Cold water enters a coffee brewer's tank through its lid and must reach the bottom without cooling the hot water above.

Take the lid's top face at the pipe's hole as zero, z up.

- Lid: 2 mm stainless, 8.7 mm hole, pipe welded in.
- Tank floor at z = −327; level probes stop the filling at z = −16, and the water then rises as it heats.
- Inlet valve: a barb for 8 x 12 mm silicone hose points up, 52 mm to the side (y), its tip at z = −19. The hose between pipe and barb should be short and straight.
- The machine's cover is at z = 28.
- Flow 2.8 L/min. If the main loses pressure, tank water must not be siphoned back.
- Drinking water, 5 to 100 °C.
- Yearly need: 3,000.

Up, across and down again: the pipe makes the turn to the valve itself, because a hose bent that tightly would kink. It is 304 tube, 8.5 mm outside with a 1 mm wall, bent twice at 13 mm radius, about one and a half diameters. The hose's 8 mm bore stretches over it, and 2.8 L/min passes the 6.5 mm bore at 1.4 m/s.

The long leg ends at z = −300, 27 mm above the tank's floor, so cold water stays low. The cross run lies at z = 19. Its top is at 23.3, under the cover. The short leg comes down at y = 52 to z = −16, 3 mm over the barb's tip, and is straight long enough to take 14 mm of hose.

A 1.5 mm hole through one wall at z = −7 lets air in and breaks a siphon while it is clear of the water, at the cost of a small spill of cold water during filling.

Filling that stops at z = −16 leaves the hole 9 mm clear, which is too little. From 5 to 100 °C water swells by 4.3%, so a cold fill 311 mm deep rises 13 mm, to z = −3, and covers the hole by 4 mm; a siphon could draw that water off before air got in. That level is only 1 mm under the lid, so the hole can't go above it. The level probes' designer is therefore asked to make them 8 mm longer, to stop the filling at z = −24, and the pipe relies on that. The hot water then stands at z = −11, 4 mm below the hole.

CAD program (OpenSCAD, mm):

```openscad
// Inlet pipe.

$fn = 96;

T = 1;  // the tube's wall
INLET = [80, 33];
INLET_OUT = 48;
TANK_X = 90;
PIPE = [INLET_OUT - TANK_X, 28];
PIPE_D = 8.5;
PIPE_R = 13;
PIPE_DOWN = 300;
PIPE_UP = 19;
PIPE_DROP = 16;
SIPHON_HOLE = 1.5;  // a hole lets air in against siphoning back; it must stay above the hot water
SIPHON_DOWN = 7;

eps = 0.01;

across = INLET[0] - PIPE[1];

// a quarter bend in the YZ plane, from the angle a on
module bend(d, a) {
    rotate([90, 0, 90])
        rotate(a)
            rotate_extrude(angle = 90)
                translate([PIPE_R, 0])
                    circle(d = d);
}

// a rod of diameter d along the pipe's path, longer by extra at both ends
module path(d, extra = 0) {
    bend_z = PIPE_UP - PIPE_R;

    translate([0, 0, -PIPE_DOWN - extra])
        cylinder(d = d, h = PIPE_DOWN + bend_z + extra + eps);
    translate([0, PIPE_R, bend_z])
        bend(d, 90);
    translate([0, PIPE_R - eps, PIPE_UP])
        rotate([-90, 0, 0])
            cylinder(d = d, h = across - 2 * PIPE_R + 2 * eps);
    translate([0, across - PIPE_R, bend_z])
        bend(d, 0);
    translate([0, across, -PIPE_DROP - extra])
        cylinder(d = d, h = PIPE_DROP + bend_z + extra + eps);
}

module siphon_hole() {
    translate([0, 0, -SIPHON_DOWN])
        rotate([0, -90, 0])
            cylinder(d = SIPHON_HOLE, h = PIPE_D);
}

difference() {
    path(PIPE_D);
    path(PIPE_D - 2 * T, extra = 1);
    siphon_hole();
}
```
